- Holds one end of a removable cover in the side wall of a transfer vehicle.
- Datum: the end edge of the wall's opening, its mid-height and the wall's outer face. The opening is 760 long and 295 high, the wall 15 thick.
- The cover is 5 thick and lies flush with the outer face, its edge 1.5 inside the opening's. Three countersunk M5 × 12 screws pass through it, 14 from the datum edge, at heights −120, 0 and +120.
- A battery drawer, 698 wide with its slides, goes in and out through the middle of the opening.
- Load: its share of a 9 kg cover, and knocks in a workshop.
- 48 a year.

The drawer leaves (760 − 698) / 2 = 31 mm at each end of the opening. The strip reaches 24 mm in, so 7 mm stay free for the drawer and the cover still laps it by 22.5.

Its thickness follows from the flush cover: 15 mm of wall less 5 of cover leaves 10. An M5 × 12 screw then has 7 mm of thread in it. The three holes lie 14 mm from the welded edge and 10 from the free one. At 294 mm it drops into the 295 opening with 0.5 to spare at each end.

It is laser-cut from S355 plate, welded to the wall's edge, then drilled and tapped with the frame, so welding can't shift the threads. The seam runs along the inner faces, which lie flush: a fillet in the front corner would foul the cover, which has only 1.5 mm there.

The part in build123d (millimetres):

```python
"""Side cover strip.

x runs from the opening's end edge into the opening, and y up from its mid-height.
z = 0 is the strip's middle plane, 10 behind the wall's outer face.
"""

from functools import cache
from build123d import *

WALL_T = 15
SIDE_COVER = (0, 382.5, 760, 295)  # y, z, length, height
COVER_T = 5
STRIP_W = 24
COVER_SCREW_IN = 14
SIDE_COVER_ROWS = (-120, 0, 120)


def holes(diameter, points):
    with Locations(*points):
        Circle(diameter / 2, mode=Mode.SUBTRACT)


def span(x0, x1, y0, y1, mode=Mode.ADD):
    with Locations(((x0 + x1) / 2, (y0 + y1) / 2)):
        Rectangle(abs(x1 - x0), abs(y1 - y0), mode=mode)


def cover_strip(height, rows):
    with BuildPart() as strip:
        with BuildSketch():
            span(0, STRIP_W, -height / 2, height / 2)
            holes(5, [(COVER_SCREW_IN, z) for z in rows])
        extrude(amount=(WALL_T - COVER_T) / 2, both=True)
    return strip.part


@cache
def make_side_cover_strip():
    return cover_strip(SIDE_COVER[3] - 1, SIDE_COVER_ROWS)


result = make_side_cover_strip()
```
